A robot joint has a hollow drive. Its wires must run through the middle without touching the motor shaft, and the angle of the output must be read at the drive's rear. One part does both.

Datum: the rear face of the output flange's boss.
- The boss has an M16 × 1 thread, 10.5 mm deep, with a 12 mm bore behind it.
- The motor shaft, 20 mm inside, surrounds the part from 33 mm on and turns at up to 1,600 rpm.
- At the rear, on a 17 mm journal: a lip seal from 72.8 to 75.8 mm, a ball bearing from 76.3 to 80.3, and a magnetic ring from 80.8 to 82.2.
- Three wires, 6.6 mm across as a bundle, twist inside by half a turn either way.
- The load is only the drag of seal and bearing.
- Grease outside, wires inside; 12 a year.

Almost no torque acts here, so straightness and a smooth bore matter more than strength. The tube is turned from 6061-T6 and anodised.

The bore is 12 mm throughout, in line with the flange's, and leaves the wires room to twist. Its front edge stands open in the boss, short of the end of the tapped hole, and the twisting wires would chafe on it if it were sharp. So that edge has a 0.5 mm chamfer, like the one at the rear. The outside is 18 mm, which keeps 1 mm clear of the spinning shaft. A 9 mm thread pulls the tube's shoulder onto the boss, and that shoulder sets it square. A 1.6 mm relief lets the shoulder seat fully.

At 70.8 mm the tube steps down to a 16.98 mm journal. It carries seal, bearing and magnetic ring in one turned diameter, so the ring runs true with the bearing. It ends at 82.2 mm, level with the ring.

Two flats, 16 mm across and 10 long, begin 3 mm behind the shoulder. A spanner turns the tube there, where 2 mm of wall remains.

The model, in CadQuery:

```python
"""Root wire tube. z runs to the rear; the brief's datum, the rear face of the flange's boss, lies at z = 18."""

import cadquery as cq

RETAIN = 0.02
LEAD = 0.5  # lead-in chamfer
END_FLOAT = 0.5  # one ring of each idler bearing is free to slide this far
HUB, SHIELD = 14, 94  # where each part starts
BOSS_T = 4
TUBE_BEARING = (17, 23, 4)
SHAFT_TAIL = 4.3
WIRE_TUBE, WIRE_BORE, WIRE_TUBE_THREAD, TUBE_FLATS, TUBE_SEAL = 18, 12, (16, 1, 9), (16, 3, 10), (17, 23, 3)  # flats: across, from the shoulder, long
ENCODER_TOP = 6.2


def thread_relief(m, pitch):
    """Radius and width of the undercut at a stud's shoulder."""
    return m / 2 - 0.75 * pitch, 1.6 * pitch


def stud_outline(m, pitch, length, shoulder):
    """Part of a half section: a thread that points to -z, from its tip to the shoulder."""
    root, relief = thread_relief(m, pitch)
    return [(m / 2, shoulder - length), (m / 2, shoulder - relief - m / 2 + root), (root, shoulder - relief), (root, shoulder)]


shoulder = HUB + BOSS_T
journal = (TUBE_BEARING[0] - RETAIN) / 2
tube_bearing_z = SHIELD + SHAFT_TAIL - TUBE_BEARING[2]
tube_seal_z = tube_bearing_z - END_FLOAT - TUBE_SEAL[2]
step = tube_seal_z - 2
end = SHIELD + ENCODER_TOP
tube_flats_z = shoulder + TUBE_FLATS[1]


def wire_tube_section():
    """It is tightened into the output flange by its flats, with thread lock, and brings the joint's angle to the rear, where it runs in a seal and a bearing inside the motor shaft."""
    return [(WIRE_BORE / 2, shoulder - WIRE_TUBE_THREAD[2]), *stud_outline(*WIRE_TUBE_THREAD, shoulder), (WIRE_TUBE / 2, shoulder), (WIRE_TUBE / 2, step),
            (journal, step), (journal, end), (WIRE_BORE / 2, end)]


tube = (
    cq.Workplane("XZ")
    .polyline(wire_tube_section())
    .close()
    .revolve(360, (0, 0), (0, 1))
    .faces(">Z").edges().chamfer(LEAD)
    .faces("<Z").edges(cq.selectors.RadiusNthSelector(0)).chamfer(LEAD)
    .faces("<Z").edges(cq.selectors.RadiusNthSelector(-1)).chamfer(0.7 * WIRE_TUBE_THREAD[1])
)

flat_depth = WIRE_TUBE - TUBE_FLATS[0] / 2
flat_x = (WIRE_TUBE + TUBE_FLATS[0] / 2) / 2
flats = (
    cq.Workplane("XY", origin=(0, 0, tube_flats_z))
    .pushPoints([(-flat_x, 0), (flat_x, 0)])
    .rect(flat_depth, 2 * WIRE_TUBE)
    .extrude(TUBE_FLATS[2])
)

result = tube.cut(flats)
```
